- One of a pair that carries a light ornamental head, about 7 g, above a toy rover's deck. The pair also holds the front of the strip that clamps the motor.
- Datum: middle of the post's foot, on the deck's top face.
- Deck: 2.5 mm thick, slot 10 mm long (fore and aft) x 2.5 mm. Its front edge is 8 mm ahead of the datum.
- Head floor: underside 71 mm up, 2.5 mm thick, same slot, directly above.
- Motor strip: a tab 10.1 mm long and 2.5 mm thick enters from the side, 12.5 to 15 mm up, centred.
- Loads: the head meets a wall first, with the rover (90 g) at up to 0.67 m/s. The strip pulls upward when it is tightened.
- Assembly by hand, no glue; 40,000 a year.

A wall strikes the head from the front: ½ x 0.09 kg x 0.67² = 0.02 J, with a long lever down to the deck. So the post stands edge-on to the blow. It is a strip of 2.5 mm plywood, 16 mm deep fore and aft, and its front edge ends flush with the deck's.

Between its shoulders it is 71 mm long. Each end has a 10.1 mm tab that grips the ends of its slot, with 0.3 mm lead-ins. The motor strip's tab goes into a 10 x 2.5 mm slot, which leaves 3 mm of wood on each side.

Laser cutting suits the volume, and the slot's width can follow the sheet's real thickness. The lower tab resists the clamp's upward pull by friction alone, so an overtightened motor strip can lift the post.

CAD program (build123d, mm):

```python
"""Mast post, drawn lying flat: x forward, y up from the foot, one face of the sheet on z = 0."""

from build123d import *

PLY = 2.5  # thin craft sheet; set to each batch as measured, and the tabs' height and the slot follow it
TAB = 10  # length of every slot
TAB_GRIP = 0.1  # a tab is this much longer than its slot
TAB_LEAD = 0.3  # lead-in at a tab's corners
BRACKET_WAIST = 12.5
POST_W = 16
POST_H = 71


def tab(x, y, toward, height=PLY):
    """A tab standing on an edge at x, y; toward is its direction in degrees from +y."""
    with BuildSketch(mode=Mode.PRIVATE) as shape:
        Rectangle(TAB + TAB_GRIP, height, align=(Align.CENTER, Align.MIN))
        chamfer(shape.vertices().group_by(Axis.Y)[-1], TAB_LEAD)
    return Location((x, y), toward) * shape.sketch


with BuildPart() as post:
    with BuildSketch():
        Rectangle(POST_W, POST_H, align=(Align.CENTER, Align.MIN))
        add(tab(0, POST_H, 0))
        add(tab(0, 0, 180))
        with Locations((0, BRACKET_WAIST + PLY / 2)):
            Rectangle(TAB, PLY, mode=Mode.SUBTRACT)
    extrude(amount=PLY)

result = post.part
```
